- Two of these, closed round a seam from both sides, pull two links of a robot's wrist together.
- Datum: the seam's axis and the plane where the two faces meet.
- Each link ends in a lip, Ø74, with a groove of Ø70.4 behind it. The lip's rear flank slopes 15° and lies 2.2 mm from the plane at the groove. The flanks are greased. The faces touch between Ø52 and Ø74.
- The gap round the lips is 7 mm wide, 3.5 to each side of the plane. A key can enter only through this gap.
- A rubber cover sits on the outside at Ø89.
- The seam must not open at 191 Nm of bending, and must come apart for repairs.
- Needed: 4,800 a year.

Two screws have to close a seam that sees 191 Nm, so the clamp works as a wedge. Its groove bears only on the lips' 15° flanks. With an M3 screw at 3 kN on each side, the faces are pressed together with about 25 kN. For faces from Ø52 to Ø74 the lever is (74² + 52²) / (8 × 74) = 13.8 mm, so at 25 kN × 13.8 mm the seam starts to open near 345 Nm.

The gap allows a ring 6.6 mm wide. The pocket for a screw head takes 5.8 mm of that and leaves 0.4 mm at each side and about 1 mm to the groove. I don't trust aluminium there, so it is 42CrMo4.

I turn a full ring with its groove, 89 mm outside and 71 in the bore, then slit it 3 mm wide, which gives two halves with room to draw together. Each half has one screw's seat and the thread for the other, 5 mm engaged, so both are the same part. The screws lie tangentially, where the key reaches them.

CAD program (build123d, mm):

```python
"""Wrist clamp half."""

import math
from collections import namedtuple
from functools import cache
from build123d import *

DRILL_POINT = 118
PITCH = {2: 0.4, 2.5: 0.45, 3: 0.5, 4: 0.7, 5: 0.8, 6: 1}
CLEARANCE = {2: 2.4, 2.5: 2.9, 3: 3.4, 4: 4.5, 5: 5.5, 6: 6.6, 10: 11}


class Sizes:
    """A set of named sizes."""

    def __init__(self, **sizes):
        self.__dict__.update(sizes)


WRIST = Sizes(
    name="Wrist", shaft_bore=19, seal=(30, 37, 4), front_bearing=(30, 42, 7), rotor_seat=28, rear_bearing=(25, 37, 7), flats=23.4, ring_seat=23,
    hub_screw=(2.5, 8), hub_circle=25, hub_web=4, tube=(15, 13), tube_seal=(15, 21, 3), tube_bearing=(15, 21, 4), plate=4, boss=40.5,
    brake=(57, 15), brake_plates=(2.5, 2, 2), brake_circle=51, release_circle=45, brake_watts=10, ring_at=20.5, ring=(34, 4), reader_at=32,
    board_at=27, board_d=75, board_hole=22, board_flat=35.5, pillar=2.5, pillar_circle=64, upper_pillar=12, encoder=(32, 8), encoder_circle=27,
    sink_from=23.5, sink_width=43, sink_span=35, pad=28, notch=11, leads_at=31, socket_at=32, motor_at=20, thermistor_at=23.5,
    motor_plug=(5.2, 13.5, 15), phase_pitch=3.5, phase_pin=1.9, phase_wire=1.8, power_plug=(5.2, 10.2, 17), power_pitch=5, power_pin=2.7, wire=2.6)
BOARD = 1.6
FLANK = 15
CLAMP_PLAY = 0.2
LIP_EDGE = 0.2
PILOT = 2


def joint_size(**sizes):
    """A joint's sizes, with the heights of its stack, from the output to the motor's rear."""
    j = Sizes(**sizes)
    j.neck = j.reducer - 1
    j.z_shoulder = -j.front - j.seam
    j.z_flange = j.z_shoulder + j.seam / 2
    j.z_spline = j.z_flange + j.flange
    j.z_bearing = j.z_spline + j.spline_width
    j.z_flex = j.z_bearing + j.bearing_width
    j.z_cartridge = j.z_flex + j.flex_flange
    j.z_seat = j.z_cartridge + j.cartridge_flange
    j.z_floor = j.z_seat - j.floor_drop  # of the motor's room
    j.z_stator = j.z_floor + 2 + j.end_turns
    j.z_rear = j.z_stator + j.stack + j.end_turns + 1 + PILOT
    j.z_encoder = j.z_rear + j.kit.board_at + BOARD + j.kit.upper_pillar
    return j


SMALL = joint_size(
    name="Wrist", kit=WRIST, r=48, port=63, blend=10, rim=35,
    front=58, seam=7,
    cap_top=72, cap_dome=3, cap_edge=9, cap_circle=84, cap_screws=4, cap_screw=2.5, cap_recess=7, cap_sink=6,
    throat=52, waist=70.4, lip=74, lip_root=2.2, pin=(4, 12), pin_depth=7, clamp_screw=(3, 12), clamp_at=40.9, clamp_seat=5.5, clamp_bore=5.8, slit=3,
    wall=4, screws=12, screw=3, dowel=(2.5, 8), bore=78, seat_ring=13, mount_screw=30, keep_screw=(2.5, 20), flange=6.5, flange_screw=16, cord=1,
    reducer=90, mount_circle=84, spline=70, spline_circle=62, spline_width=8.5, bearing_width=17.5, flex_flange=3, flex=51, ratio=100,
    cartridge=77, cartridge_flange=4, floor_drop=0, nose=45, plate_screw=2.5, stator=68, air_gap=44, stack=14, end_turns=4, slots=12)


def tan(a):
    return math.tan(math.radians(a))


ON_BASE = (Align.CENTER, Align.CENTER, Align.MIN)


def half_section(*corners):
    """The half section of a turned piece, from corners (diameter, z); a third number chamfers the corner, or rounds it if negative."""
    with BuildSketch(Plane.XZ) as section:
        with BuildLine():
            Polyline(*[(c[0] / 2, c[1]) for c in corners], close=True)
        make_face()
        for d, z, size in (c for c in corners if len(c) == 3):
            corner = section.vertices().sort_by_distance((d / 2, z, 0))[0]
            chamfer(corner, size) if size > 0 else fillet(corner, -size)
    return section.sketch


def turned(*corners):
    with BuildPart() as body:
        revolve(half_section(*corners), Axis.Z)
    return body.part


Drilling = namedtuple("Drilling", "d depth tap tap_depth pitch sink counterbore ream", defaults=(0, 0, 0, 0, None, 0))


def tapped(d, engaged):
    """A blind thread for a screw that enters so far."""
    p = PITCH[d]
    return Drilling(round(d - p, 2), round(engaged + 3.5 * p + 0.2, 1), d, round(engaged + 1.5 * p + 0.1, 1), p)


def cleared(d, wall, **more):
    return Drilling(CLEARANCE[d], wall + 0.5, **more)


@cache
def hole_shape(h):
    """What drill, tap, countersink and counterbore take away, from z = 0 down."""
    if h.tap:
        mouth = [(h.tap, 1), (h.tap, -h.tap_depth), (h.d, -h.tap_depth)]
    elif h.sink:
        mouth = [(h.sink + 2, 1), (h.d, (h.d - h.sink) / 2)]
    elif h.counterbore:
        mouth = [(h.counterbore[0], 1), (h.counterbore[0], -h.counterbore[1]), (h.d, -h.counterbore[1])]
    else:
        mouth = [(h.d, 1)]
    return turned((0, mouth[0][1]), *mouth, (h.d, -h.depth), (0, -h.depth - h.d / 2 / tan(DRILL_POINT / 2)))


def drill(holes):
    """Cuts a table of (drilling, places) from the part that is being built."""
    for hole, spots in holes:
        with Locations(spots):
            add(hole_shape(hole), mode=Mode.SUBTRACT)


def flank_height(j, d):
    """From the mating face to the flank of a lip, at a diameter."""
    return j.lip_root - (d - j.waist) / 2 * tan(FLANK)


def clamp_sizes(j):
    """Half its width, its bore, and the root of its groove."""
    return j.seam / 2 - CLAMP_PLAY, j.waist + 0.6, j.lip + 0.8


def clamp_ring(j):
    """Its groove bears on the flanks only; z = 0 on the mating faces."""
    side, bore, root = clamp_sizes(j)
    groove = [(d, flank_height(j, d)) for d in (bore, root)]
    return turned((bore, -side, LIP_EDGE), (j.neck, -side, LIP_EDGE), (j.neck, side, LIP_EDGE), (bore, side, LIP_EDGE), *groove, *[(d, -z) for d, z in groove[::-1]])


def clamp_seat(j):
    return Pos(j.clamp_at, j.clamp_seat, 0) * Rot(-90, 0, 0)


def clamp_pocket(j):
    """The counterbore for a screw's head, and a smaller one that takes off the feather edge where that breaks out."""
    return (j.clamp_bore, clamp_seat(j)), (j.clamp_screw[0] + 1, clamp_seat(j) * Pos(j.clamp_bore / 2, 0, 0))


def clamp_holes(j):
    (d, length), ends = j.clamp_screw, [Pos(side * j.clamp_at, j.slit / 2, 0) * Rot(90, 0, 0) for side in (1, -1)]
    return [(cleared(d, j.clamp_seat - j.slit / 2), ends[:1]), (tapped(d, length - j.clamp_seat - j.slit / 2), ends[1:])]


j = SMALL

with BuildPart() as part:
    add(clamp_ring(j))
    split(bisect_by=Plane.ZX.offset(j.slit / 2))
    for d, spot in clamp_pocket(j):
        with Locations(spot):
            Cylinder(d / 2, j.r, align=ON_BASE, mode=Mode.SUBTRACT)
    drill(clamp_holes(j))

result = part.part
```
